On the front of a network module, a memory card's eject button must be out of reach until somebody means to use it. Design the cover for it. Datum: the axis of an M3 lock screw on the face; x right, y up, z out of the face.

The screw stays in its thread, has a head 5.4 mm across and must clamp the cover. An M3 stud at (0, -7.2) stands 3.3 mm out and can guide it. The button is 5 x 5 mm, centred at (13.7, -6.9), and stands 4.5 mm out. With the screw loosened by a turn, the cover must move clear of the button but stay on the module. The card's slot starts at x = 17.3 and must remain open. To the left the face is free as far as x = -25.

It sees fingers and warm indoor air, and must be flame-retardant. Our moulds have no slides. 20,000 a year.

The cover slides left on the screw and the stud. Its right edge is at x = 16.8, short of the card's slot. A stroke of 6 mm brings that edge to 10.8, and the button starts at 11.2, so it is free by 0.4 mm.

Two parallel slots give the stroke. Each is 3.2 mm wide at the back and 5.7 above a floor 1.5 mm thick, on which the screw's head clamps.

I mould it in PC-ABS V0. The room for the button is open at the back and to the right. One core therefore forms it in a straight pull, and the button leaves through the side as the cover moves. The side opening is 5.2 mm high, 0.7 over the button.

The outside has 2° of draft. It is 6 mm high at the screw and ramps up to 11 over the button. The walls round the room are about 1.6 mm and its roof 2.2.

CAD program (CadQuery, mm):

```python
"""Card guard."""

import cadquery as cq

CF_Z = 21.5
LOCK, GUIDE_DROP, GUARD_TRAVEL, GUARD_FLOOR, GUARD_DRAFT = (-154, 28.4), 7.2, 6, 1.5, 2  # the guard slides off the eject button
LOCK_D = 5.4


def guard_shape(x0, x1, y0, y1, drop, corner):
    """A drafted block under the guard's ramp, lowered by drop."""
    outline = cq.Sketch().rect(x1 - x0, y1 - y0).vertices().fillet(corner)
    block = (
        cq.Workplane("XY", origin=((x0 + x1) / 2, (y0 + y1) / 2, 0))
        .placeSketch(outline)
        .extrude(12, taper=GUARD_DRAFT)
    )
    ramp = (
        cq.Workplane("XZ", origin=(0, 15, 0))
        .polyline([(-8, -1), (20, -1), (20, 11 - drop), (13.5, 11 - drop), (6, 6 - drop), (-8, 6 - drop)])
        .close()
        .extrude(30)
        .edges("|Y")
        .edges(cq.selectors.BoxSelector((0, -1, 0), (15, 1, 12)))
        .fillet(4)
    )
    return block.intersect(ramp)


def guard_outside():
    return (
        guard_shape(-5, 16.8, -12.2, 5, 0, 2.5)
        .faces()
        .filter(lambda face: abs(face.normalAt().z) < 0.1)
        .edges()
        .filter(lambda edge: edge.BoundingBox().zmin > 5)
        .fillet(0.8)
    )


def guard_hollow():
    """The room for the card's eject button, open to the right."""
    opening = (
        cq.Workplane("XY", origin=(15, CF_Z - LOCK[1], 0))
        .rect(8, 6)
        .extrude(5.2, taper=GUARD_DRAFT)
    )
    return guard_shape(10.4, 15.2, -10.6, 3.4, 2.2, 1).union(opening)


slots = [(GUARD_TRAVEL / 2, 0), (GUARD_TRAVEL / 2, -GUIDE_DROP)]
guard = guard_outside().cut(guard_hollow())
for z, wide in ((0, 3.2), (GUARD_FLOOR, LOCK_D + 0.3)):
    guard = guard.cut(
        cq.Workplane("XY", origin=(0, 0, z))
        .pushPoints(slots)
        .slot2D(GUARD_TRAVEL + wide, wide)
        .extrude(10, taper=-0.6)
    )

result = guard
```
